A round pneumatic cutter is aimed by hand and then locked. This part holds its barrel and plugs into the stand below. Datum: the barrel's axis.
- The barrel is 55.95 mm in diameter, with knurled bands just under its surface. It must slide and roll through when loosened.
- The stand grips a 20 mm stem, square to the barrel, in a slit bore that runs from 39 to 64 mm below the datum. The tool can be raised 8 mm without losing grip length.
- A knock of 40 N at the jaws, 144 mm from the stem, must not shift the aim.
- The barrel's wall is 3 mm of aluminium with a piston inside, so it must be gripped evenly.
- One hex key locks it.
- Yearly need: 1,500.

An even grip on a thin barrel calls for a ring that wraps it, not a screw that bears on it. The ring is bored 56 mm, 25 mm long, with a 1 mm slit at the top and chamfered mouths that let the barrel in. An M5 screw crosses the slit 33 mm above the axis, which leaves 2.25 mm between its clearance hole and the bore.

Outside, the ring is an octagon 69 mm across, which leaves 6.5 mm at the sides and gives flats to hold for machining. Its upper corners are cut back to a 9 mm ridge.

The stem is one piece with the ring, so no joint there can work loose. It is 19.95 mm in diameter and ends 73.5 mm below the axis, 9.5 mm past the stand's bore, which covers the 8 mm of lift. The knock twists it with 40 × 0.144 = 5.8 N m.

The part is milled from 6061-T6, with the stem turned, and anodised.

The model, in build123d:

```python
"""Clamp 56. A slit octagonal ring on a stem; origin on the barrel's axis, the pinch screw's head toward -Y."""

import math
from types import SimpleNamespace
from build123d import *

FIT = 0.05  # off a shaft that turns or is pinched
SLIP = 0.1  # off a shaft whose seat has no slit
LEAD = 0.5  # lead-in chamfers
CLEARANCE = {4: 4.5, 5: 5.5}
PIN_FLOAT = 0.2  # the nut is run tight against the pin's shoulder, which stands so far out of the cheek that the slot is never drawn shut
SIDE_PLAY = 0.1  # jaws in the nose slot
CONE_ANGLE = 11.5
CONE_SPARE = 2
CROWN_SPARE = 3
POCKET_PLAY = 1
BEVEL_START = 2.5
BOSS_GAP = 1.5
NUT_H = 5
SOCKET_DEPTH = 11  # of the low base
N56 = SimpleNamespace(
    name="56", barrel=56, front=-10, front_d=27, nose_end=29, nose_r=78, seam=137,
    knurls=(52, 108.5), knurl_w=8, knurl_teeth=90,
    cheeks=33, cove_x=15, slot_end=16, nut_groove=None, pin_side=1, pin_proud=1.4,
    bore=50, pilot_d=25, throat_d=40, throat_x=26, seat_x=29, pocket_w=43.5, pocket_r=4.2, thread=52, seal_d=52.6,
    cap_l=21, flats=46, flats_l=14, port_x=8.5,
    spigot_l=12, hollow_d=42, mount=6, mount_pitch=40, mount_depth=12,
    thick=17, wide=35, hub=36, shank=13, opening=7.5, tip=61, tip_w=10.5, taper_x=44, crank=33, crank_angle=25,
    step=((24, 4.2), (44, 7.5), (61, 5.8)), lap_gap=0.6, lap_half=19, lap_angle=20, gullet_r=4, gullet_depth=1,
    lap_r=2.5, lap_sink=0.75,
    bevel_w=3, bevel_angle=37, cove=((8.2, 4.4), (11.4, 10.2)), rim_lean=12,
    touch_x=78.5, tail_r=6, tail_gap=1.5, crown_r=25,
    bush_d=10.5, bush_seat=9, bush_head=14, bush_head_h=2.5,
    spring_x=25, spring_reach=11.5,
    jaw_spring=SimpleNamespace(outer=7, wire=0.8, coils=14, free=29.5),  # 8 to 17 N, 300 to 610 MPa
    stroke=39, reserve=5.5, cone_x=81, mouth_angle=21, knee_r=60, skirt_d=38.5, rim_l=10, band_d=34, band_l=8, cone_press=0.06,
    lands_l=20, boss_d=34, well_d=28,
    spring=SimpleNamespace(outer=45.5, wire=2.8, coils=6, free=132),  # 75 to 127 N; it swells by 1 at most
    clamp_af=69, clamp_t=25, clamp_top=38.5, clamp_bottom=31.5, clamp_ridge=9, slit=1,
    screw=5, screw_l=20, screw_z=33, screw_seat=10.5, spot_d=10, stem_d=20 - FIT, stem_end=73.5,
    newtons=1178, cut_newtons=2744,
)
N45 = SimpleNamespace(
    name="45", barrel=45, front=-8.5, front_d=23.5, nose_end=26, nose_r=61, seam=103.5,
    knurls=(38.5, 82), knurl_w=6, knurl_teeth=72,
    cheeks=27, cove_x=11.5, slot_end=13.5, nut_groove=SimpleNamespace(wide=7.5, floor=11.2, end=7), pin_side=-1, pin_proud=0.7,
    bore=40, pilot_d=20, throat_d=32, throat_x=20.5, seat_x=23.5, pocket_w=34.5, pocket_r=3.2, thread=42, seal_d=42.6,
    cap_l=19.5, flats=38, flats_l=13, port_x=8,
    spigot_l=10, hollow_d=32, mount=5, mount_pitch=30, mount_depth=10,
    thick=12, wide=28, hub=28, shank=11, opening=9, tip=43, tip_w=3, taper_x=19, crank=30.5, crank_angle=40,
    step=None, lap_gap=0.6, lap_half=8.5, lap_angle=0, gullet_r=2.5, gullet_depth=1.7,
    lap_r=2, lap_sink=0.85,
    bevel_w=2.5, bevel_angle=45, cove=((7, 5.3), (9.3, 9.5)), rim_lean=12,
    touch_x=58.5, tail_r=4.5, tail_gap=1.2, crown_r=18,
    bush_d=9.5, bush_seat=8, bush_head=12, bush_head_h=2,
    spring_x=19.5, spring_reach=10,
    jaw_spring=SimpleNamespace(outer=5.5, wire=0.6, coils=15, free=25),  # 4 to 9 N, 250 to 580 MPa
    stroke=28.5, reserve=4.5, cone_x=61, mouth_angle=24, knee_r=30, skirt_d=30.5, rim_l=7, band_d=26.5, band_l=6, cone_press=0.05,
    lands_l=16, boss_d=26, well_d=20,
    spring=SimpleNamespace(outer=36, wire=2.2, coils=5, free=98),  # 54 to 90 N; it swells by 1 at most
    clamp_af=53, clamp_t=21, clamp_top=31, clamp_bottom=25.5, clamp_ridge=6, slit=2,
    screw=4, screw_l=16, screw_z=26.5, screw_seat=7.5, spot_d=8, stem_d=20 - SLIP, stem_end=45 + SOCKET_DEPTH,
    newtons=754, cut_newtons=1372,
)
WASHER_H = 0.8  # ISO 7089 M4
LOCK_WASHER_H = 1.2
ROD = 20
LOW_BASE_T = 13
LOCK_Z = 7.5
STEM_GROOVE_W, STEM_GROOVE_DEPTH, STEM_GROOVE_Z = 6, 0.4, LOCK_Z - LOW_BASE_T + SOCKET_DEPTH  # from the stem's end
POST_L, POST_LIFT, FLANGE_T, EAR_Z = 150, 1, 3.5, 14
LINK_STEM = 27.5
TILT = 20.5
STEM_SWIVEL = 14.5
BARREL_Z = 51.5
BARREL_X = 82.5
BARREL_ROLL = 8
CAP_ROLL = 25
LOW_PLACE, LOW_YAW, LOW_SWIVEL, LOW_BARREL_X, LOW_CAP_ROLL = (44.5, -83.5), -23, 51, 59.5, 187


def sin(angle):
    return math.sin(math.radians(angle))


def cos(angle):
    return math.cos(math.radians(angle))


def tan(angle):
    return math.tan(math.radians(angle))


for n in (N56, N45):
    n.radius = (n.barrel - FIT) / 2
    n.slot = n.thick + SIDE_PLAY
    n.pilot_x = n.throat_x - (n.throat_d - n.pilot_d) / 2
    n.piston_x = n.seam - n.spigot_l  # the piston's back, at rest on the cap
    n.boss_l = n.spigot_l - BOSS_GAP
    n.spring_l = n.piston_x - n.lands_l - n.seat_x
    n.stop_x = n.piston_x - n.lands_l - n.stroke - n.reserve
    # The centre of a tail's crown, with the jaws shut and open; the cone's two slopes touch the crown there
    n.crown_x, n.crown_y = n.touch_x - n.crown_r * sin(CONE_ANGLE), n.tail_gap + n.tail_r - n.crown_r * cos(CONE_ANGLE)
    open_x, open_y = n.crown_x * cos(n.opening) - n.crown_y * sin(n.opening), n.crown_x * sin(n.opening) + n.crown_y * cos(n.opening)
    n.crown_end = n.mouth_angle + n.opening + CROWN_SPARE
    n.mouth_r = open_y + n.crown_r / cos(n.mouth_angle) + (open_x - n.cone_x) * tan(n.mouth_angle)
    n.cone_l = n.touch_x + n.stroke + n.reserve + CONE_SPARE - n.cone_x
    n.end_r = n.tail_gap + n.tail_r - (n.reserve + CONE_SPARE) * tan(CONE_ANGLE)
    n.knee_x = (n.mouth_r - n.end_r - n.cone_l * tan(CONE_ANGLE)) / (tan(n.mouth_angle) - tan(CONE_ANGLE))
    n.pocket_d = n.jaw_spring.outer + POCKET_PLAY
    n.edge_x = n.crank + BEVEL_START * cos(n.crank_angle)  # where the edge begins, and the rated force is given
    # The centre of the gullet, which runs into the hub without a corner; the land begins at its rim
    n.gullet_y = n.gullet_r - n.gullet_depth
    n.gullet_x = math.sqrt((n.hub / 2 + n.gullet_r) ** 2 - n.gullet_y ** 2)
    n.land_x = n.gullet_x + math.sqrt(n.gullet_r ** 2 - n.gullet_y ** 2)
    # The middles of the reliefs along the lap's round and straight walls
    n.relief_ring, n.relief_band = n.hub / 2 + n.lap_gap - n.lap_r, n.lap_half - n.lap_r
    n.clamp_side = n.clamp_af / 2 * tan(22.5)
    n.washer_z = (n.nut_groove.floor if n.nut_groove else n.cheeks / 2) + PIN_FLOAT
    n.nut_z = n.washer_z + (LOCK_WASHER_H if n.nut_groove else WASHER_H)
    n.shank_l = n.cheeks / 2 + n.washer_z
    n.pin_l = round(n.cheeks / 2 + n.nut_z + NUT_H + n.pin_proud, 1)
MIN = (Align.CENTER, Align.CENTER, Align.MIN)
MAX = (Align.CENTER, Align.CENTER, Align.MAX)


def half_section(points, plane=Plane.XY):
    with BuildSketch(plane) as section:
        with BuildLine():
            Polyline(*points, close=True)
        make_face()
    return section.sketch


def rims(part, radius):
    return part.edges().filter_by(GeomType.CIRCLE).filter_by(lambda e: abs(e.radius - radius) < 1e-4)


def clamp_outline(n):
    """One half of the octagon from the top down, as (y, z)."""
    half, corner = n.clamp_af / 2, n.clamp_af / 2 + n.clamp_side
    return [(corner - n.clamp_top, n.clamp_top), (half, n.clamp_side), (half, -n.clamp_side), (corner - n.clamp_bottom, -n.clamp_bottom)]


FLIPPED = Rot(180, 0, 0)
LINK = Pos(0, 0, POST_LIFT + POST_L + FLANGE_T + EAR_Z) * Rot(0, -TILT, 0)
LOW_BASE = Pos(*LOW_PLACE, 0) * Rot(0, 0, LOW_YAW)
N56.clamp = LINK * Pos(LINK_STEM, 0, BARREL_Z) * Rot(0, 0, STEM_SWIVEL)
N56.frame = N56.clamp * Rot(BARREL_ROLL, 0, 0) * Pos(-BARREL_X, 0, 0)
N56.cap = N56.frame * Pos(N56.seam, 0, 0) * Rot(CAP_ROLL, 0, 0)
N56.pin = N56.frame
N45.clamp = LOW_BASE * Pos(0, 0, LOW_BASE_T - SOCKET_DEPTH + N45.stem_end) * Rot(0, 0, LOW_SWIVEL + 180)
N45.frame = N45.clamp * Rot(0, 0, 180) * Pos(-LOW_BARREL_X, 0, 0)
N45.cap = N45.frame * Pos(N45.seam, 0, 0) * Rot(LOW_CAP_ROLL, 0, 0)
N45.pin = N45.frame * FLIPPED
big = N56
n = big

ridge = (n.clamp_t - n.clamp_ridge) / 2
with BuildPart() as clamp:
    with BuildSketch(Plane.YZ):
        add(half_section(clamp_outline(n) + [(-y, z) for y, z in clamp_outline(n)[::-1]]))
        Circle(n.barrel / 2, mode=Mode.SUBTRACT)
    extrude(amount=n.clamp_t / 2, both=True)
    chamfer(rims(clamp, n.barrel / 2), LEAD)
    for end in (1, -1):
        corner = [(end * n.clamp_t / 2, n.clamp_top - ridge), (end * n.clamp_t / 2, n.clamp_top), (end * n.clamp_ridge / 2, n.clamp_top)]
        extrude(half_section(corner, Plane.XZ), n.clamp_af, both=True, mode=Mode.SUBTRACT)
    with Locations((0, 0, -n.clamp_bottom)):
        Cylinder(n.stem_d / 2, n.stem_end - n.clamp_bottom, align=MAX)
    chamfer(clamp.edges().sort_by(Axis.Z)[0], 2 * LEAD)
    # Slit and pinch screw
    Box(n.clamp_t, n.slit, n.clamp_top, align=MIN, mode=Mode.SUBTRACT)
    with Locations(Plane((0, 0, n.screw_z), z_dir=(0, -1, 0))):
        Cylinder(n.screw / 2, n.clamp_af, mode=Mode.SUBTRACT)
        Cylinder(CLEARANCE[n.screw] / 2, n.clamp_af, align=MIN, mode=Mode.SUBTRACT)
        with Locations((0, 0, n.screw_seat)):
            Cylinder(n.spot_d / 2, n.clamp_af, align=MIN, mode=Mode.SUBTRACT)
    if n is N45:
        with BuildSketch(Plane.XY.offset(STEM_GROOVE_Z - n.stem_end)):
            Circle(ROD)
            Circle(n.stem_d / 2 - STEM_GROOVE_DEPTH, mode=Mode.SUBTRACT)
        extrude(amount=STEM_GROOVE_W / 2, both=True, mode=Mode.SUBTRACT)

result = clamp.part
```
